A small camera turns on a micro servo held shaft down between two halves; this is the right one, and it also carries one end of the tilt axis. Datum: the lower tip of the servo's shaft, z up, y rearward. The halves meet at x = 0 and this one lies at -x.

- Servo: 12 mm wide about x = 0, y -6 to 16.5, z 7.2 to 29.2. Its ears reach y = -10.7 and 21.2, at z 11 to 13.4. It must not rattle.
- Other half: two 2.2 mm tapping screws come through it at (y,z) = (-9.8,17) and (20.3,17), reaching 6 mm into this one.
- Tilt axis: along x at (31,36.5). The camera's cradle has a lug with a 4.8 mm hole at x = -17 to -19.5, and its body reaches x = -13.5. A bridge 10 mm wide joins the two across the top of this part, its underside 6.2 mm above the axis; it swings about the axis from 3° forward to 126° back.

The camera and cradle weigh 60 g and get knocked. Indoors; 3,000 a year.

The servo has no screws of its own here, so the shape must hold it. An ABS moulding can form the pocket, the ear slots and the pivot in one piece.

The pocket and the ear slots are 6.1 mm deep for half of a 12 mm case, and two narrow crush ribs 0.25 mm high on the pocket's floor squeeze a case of exact size by 0.15 mm a side. A plain pocket 5.96 mm deep would squeeze it by only 0.04 mm. That is too little: with 0.1 mm of scatter in the case and 0.05 mm in each pocket, a small case would have up to 0.12 mm of play and rattle. The ribs still squeeze the smallest case by 0.05 mm a side; the largest presses them flat. They are pointed and only 3 mm long, to spare the screws that draw the halves together. The other half needs the same depth and ribs, which are asked of its designer. Slots catch the ears and fix its height. The walls at the ends of the tub are about 2 mm. The screws bite into 1.8 mm pilot holes, 7 mm deep, in round bosses.

A cheek rises from the tub to the tilt axis. It is 2.5 mm thick, from x = -14 to -16.5, which leaves 0.5 mm to the cradle on either side. A hollow pin of 4.5 mm stands 3.2 mm out from it and passes right through the lug.

The mould opens along x. The tub's side faces have 0.6 to 1° of draft; the cheek's edge, the pin, the pilot holes and the ends of the crush ribs are straight, but short enough to draw. The tub's rim and underside lean 3°, so the mould halves close on slopes and don't rub.

CAD program (build123d, mm):

```python
"""Right pan half."""

import math
from build123d import *

MICRO_X = (-6, 16.5)
MICRO_W = 12
MICRO_EAR_T = 2.4
MICRO_TOP = 13.4
TILT = (31, 36.5)
CHEEK_X, CHEEK_T, CHEEK_R = 14, 2.5, 5
TUB_Y, TUB_Z, TUB_SCREWS, TUB_SCREW_Z, TUB_SEAT = (-14, 24.5), (9, 20.8), (-9.8, 20.3), 17, 7  # two screws draw the halves together
TUB_SLOPE = math.tan(math.radians(3))  # of its rim and its underside, where the halves of the mould shut
TRUNNION_D = 4.5
PILOT = 1.8
TUB_RIBS = (0, 11)
CRUSH_RIBS, CRUSH_H, CRUSH_Z = (-3, 13.5), 0.25, (11.5, 14.5)  # they take up the scatter of case and pockets


def outline(*corners):
    """A face through corners (x, y), or (x, y, radius) where they are rounded."""
    face = Face(Wire.make_polygon([c[:2] for c in corners]))
    for x, y, radius in (c for c in corners if len(c) == 3):
        face = face.fillet_2d(radius, [face.vertices().sort_by_distance((x, y, 0))[0]])
    return face if face.normal_at().Z > 0 else -face


def along_x(x):
    """The plane across X at x; its sketch axes are y and z."""
    return Plane.YZ.offset(x)


def tub_rooms():
    """What the core forms in a pan half: the servo's seat, the slots for its ears, and the trough above them."""
    (y0, y1), half = MICRO_X, MICRO_W / 2 + 0.1  # takes the largest case; the crush ribs squeeze it
    with BuildPart() as trough:
        with BuildSketch(along_x(0)):
            add(outline((TUB_Y[0] + 2, 10), (TUB_Y[1] - 2, 10), (TUB_Y[1] - 2, 30), (TUB_Y[0] + 2, 30)))
        extrude(amount=CHEEK_X, taper=1)
        with BuildSketch(Plane.XZ):
            add(outline((0, 15), (8.3, 15.2), (CHEEK_X, 19.8), (CHEEK_X, 30), (0, 30)))
        extrude(amount=40, both=True, mode=Mode.INTERSECT)
        with BuildSketch(along_x(0)) as bosses:
            with Locations(*[(y, TUB_SCREW_Z) for y in TUB_SCREWS]):
                Circle(3.15)
        extrude(bosses.sketch, amount=CHEEK_X, taper=-1, mode=Mode.SUBTRACT)
    with BuildPart() as rooms:
        add(trough.part)
        with BuildSketch(along_x(0)):
            add(outline((y0 - 0.12, 0), (y1 + 0.12, 0), (y1 + 0.12, 30), (y0 - 0.12, 30)))
            add(outline(*[(y, z) for y, z in ((y0 - 5, MICRO_TOP - MICRO_EAR_T - 0.07), (y1 + 5, MICRO_TOP - MICRO_EAR_T - 0.07), (y1 + 5, MICRO_TOP + 0.07), (y0 - 5, MICRO_TOP + 0.07))]))
        extrude(amount=half, taper=0.6)
        with BuildSketch(Plane.XY.offset(CRUSH_Z[0])):  # leaves pointed crush ribs on the pocket's floor
            for y in CRUSH_RIBS:
                add(outline((half - CRUSH_H, y), (half + CRUSH_H, y - 2 * CRUSH_H), (half + CRUSH_H, y + 2 * CRUSH_H)))
        extrude(amount=CRUSH_Z[1] - CRUSH_Z[0], mode=Mode.SUBTRACT)
    return rooms.part


def pan_half(screw_hole, taper):
    """Half of the tub that grips the pan servo, with one cheek of the tilt joint, on the +x side."""
    (y0, y1), (z0, z1), outer = TUB_Y, TUB_Z, CHEEK_X + CHEEK_T
    shoulder = z1 + CHEEK_X * TUB_SLOPE
    with BuildPart() as half:
        with BuildSketch(along_x(0)):
            add(outline((y0, z0, 2), (y1, z0, 2), (y1, 30), (y0, 30)))
        extrude(amount=outer, taper=1)
        with BuildSketch(Plane.XZ):
            add(outline((0, z0), (9.5, z0 + 9.5 * TUB_SLOPE), (9.5, 13.5), (outer, 19.2), (outer, shoulder), (CHEEK_X, shoulder), (0, z1)))
        extrude(amount=40, both=True, mode=Mode.INTERSECT)
        with BuildPart(mode=Mode.PRIVATE) as ribs:  # under the overhang
            with BuildSketch(along_x(9)):
                with Locations(*[(y, 14) for y in TUB_RIBS]):
                    Rectangle(1.5, 10)
            extrude(amount=6.5, taper=1)
            with BuildSketch(Plane.XZ):
                add(outline((9, 10.2), (15.4, 17.6), (15.4, 19), (9, 19)))
            extrude(amount=40, both=True, mode=Mode.INTERSECT)
        add(ribs.part)
        add(tub_rooms(), mode=Mode.SUBTRACT)
        with BuildSketch(along_x(CHEEK_X)):
            top = TILT[1] + CHEEK_R
            add(outline((y0 + 0.4, shoulder), (y1 - 0.4, shoulder), (y1 - 0.4, top - 2 * CHEEK_R, 1.2), (TILT[0], top - 2 * CHEEK_R), (TILT[0], top), (14.5, top, 4)))
            with Locations(TILT):
                Circle(CHEEK_R)
        extrude(amount=CHEEK_T)
        with BuildSketch(along_x(0)):
            with Locations(*[(y, TUB_SCREW_Z) for y in TUB_SCREWS]):
                Circle(screw_hole / 2)
        extrude(amount=TUB_SEAT, taper=-taper, mode=Mode.SUBTRACT)
        with BuildSketch(along_x(TUB_SEAT)) as seats:
            with Locations(*[(y, TUB_SCREW_Z) for y in TUB_SCREWS]):
                Circle(2.2)
        extrude(seats.sketch, amount=outer - TUB_SEAT, taper=-1, mode=Mode.SUBTRACT)
    return half.part


with BuildPart() as half:
    add(mirror(pan_half(PILOT, 0), Plane.YZ, mode=Mode.PRIVATE))
    with BuildSketch(along_x(-CHEEK_X - CHEEK_T)):
        with Locations(TILT):
            Circle(TRUNNION_D / 2)
            Circle(1, mode=Mode.SUBTRACT)
    extrude(amount=-3.2)  # the tilt pivot

result = half.part
```
